Each pole of a switch has two copper blades that slide onto fixed knives at both ends. One spring behind each blade has to press both ends evenly.

Datum: the middle of the blade's length, and its lower edge.

- Blade: 72 mm long, 20 high; it touches the knives about 28 mm either side of the middle, centred 14.5 mm up.
- Behind it, a moulded window 20.2 mm high and 38.6 long. Its wall stands 2.9 mm from the blade at the middle, and 2.2 mm when the knives have spread the blades.
- A key 4 mm thick along the blade rises 1.8 mm into the window at the middle, and must hold the spring lengthwise.
- Force: about 30 N at each end at rest, 45 N on the knives.
- Hot copper and arc gas close by.
- 16,000 a year.

Only 2.2 mm remain behind a closed blade, too little for coils, so this is a bowed leaf. Its crown bears on the window's wall and its two feet on the blade.

The feet lie 27 to 31 mm from the middle and are centred 14.5 mm up, right behind the contact faces. As the arms flatten, the feet tip up by 5 to 7 degrees and bear on their inner bends, 27 mm from the middle and still behind those faces. The blade therefore lies flat instead of tilting. The leaf is 62 mm long, shorter than the blade it lies behind.

The strip is 0.8 mm thick. The arms taper from 20 mm wide at the middle to 8 at the feet, because the bending moment falls the same way. Beside the key's notch, 4.4 mm wide and 2.8 deep, the stress is about 47 x 23 / 1.83 = 590 MPa.

Stainless 301 spring strip keeps its force in heat and gas without plating. The leaf is blanked and formed on a multi-slide, with the bends across the grain, and higher than it sits to give the preload. At rest it sits 2.9 mm high; formed to that height it would not press at all there. It is therefore formed 1.3 mm higher, 4.2 mm when free, and the program draws it free. At some 23.5 N/mm for each foot, borne on its inner bend, that gives 1.3 x 23.5 = 31 N at rest and 2 x 23.5 = 47 N on the knives.

The part in build123d (millimetres):

```python
"""Leaf spring. Its crown bears on the carrier and its feet on the blade, right behind the lands, so that the blade lies flat on both knives.
Drawn free; at rest the carrier holds it flatter by the preload."""

from build123d import *

EDGE_R = 1
PLAY = 0.2  # a side, round what sits or runs in a moulding
SIDES = (-1, 1)
LAND = 7
HORN_H = 2
KNIFE_T = 8
BLADE_T = 5
BLADE_H = 20
BLADE_L = 72
BLADE_SPREAD = 0.7  # more than a knife can stand off centre, so that both blades always bear
BLADE_REST = KNIFE_T / 2 - BLADE_SPREAD
LAND_Z = BLADE_H - HORN_H - LAND / 2
LEAF_T, LEAF_L, LEAF_R, LEAF_CROWN, LEAF_MIDDLE, LEAF_FOOT, LEAF_FOOT_W, LEAF_END = 0.8, 62, 8, 8, 14, 4, 8, 6
POCKET_W = 22.4
LEAF_PRELOAD = 1.3  # formed so much higher than it sits: 31 N at each foot at rest, 47 N on a knife
LEAF_BOW = POCKET_W / 2 - BLADE_REST - BLADE_T - LEAF_T + LEAF_PRELOAD
LEAF_LINE = [(0, LEAF_BOW + LEAF_T / 2), (LEAF_CROWN / 2, LEAF_BOW + LEAF_T / 2), (LEAF_L / 2 - LEAF_FOOT, LEAF_T / 2), (LEAF_L / 2, LEAF_T / 2)]
KEEPER_T = 4
KEEPER_NOTCH = 2


def outline(*corners, r=0):
    with BuildSketch() as sketch:
        with BuildLine():
            Polyline(*corners, close=True)
        make_face()
        if r:
            fillet(sketch.vertices(), r)
    return sketch.sketch


def strip(corners, t, r):
    """The section of a strip of thickness t that is bent along its middle line with the inner radius r."""
    with BuildSketch() as sketch:
        with BuildLine():
            FilletPolyline(*corners, radius=r + t / 2)
        trace(line_width=t)
    return sketch.sketch


def through(sketch, plane, width, mode=Mode.ADD):
    """Extrudes the sketch evenly to both sides of the plane."""
    extrude(plane * sketch, width / 2, both=True, mode=mode)


def both_sides(half):
    """A line that is symmetric about X = 0, from its right half."""
    return [(-x, y) for x, y in reversed(half)] + half


def leaf_plan(end):
    """The arms taper to feet that are level with the middle of the blade's land."""
    low, high = (LAND_Z + s * LEAF_FOOT_W / 2 for s in SIDES)
    half = [(LEAF_MIDDLE / 2, BLADE_H), (end - LEAF_END, high), (end, high), (end, low), (end - LEAF_END, low), (LEAF_MIDDLE / 2, 0)]
    with BuildSketch() as plan:
        add(outline(*both_sides(half), r=EDGE_R))
        RectangleRounded(KEEPER_T + 2 * PLAY, 2 * (KEEPER_NOTCH + LEAF_T), LEAF_T, mode=Mode.SUBTRACT)
    return plan.sketch


with BuildPart() as leaf:
    through(strip(both_sides(LEAF_LINE[1:]), LEAF_T, LEAF_R), Plane.XZ, 2 * BLADE_L)
    through(leaf_plan(LEAF_L / 2), Plane.XY, POCKET_W, Mode.INTERSECT)

result = leaf.part
```
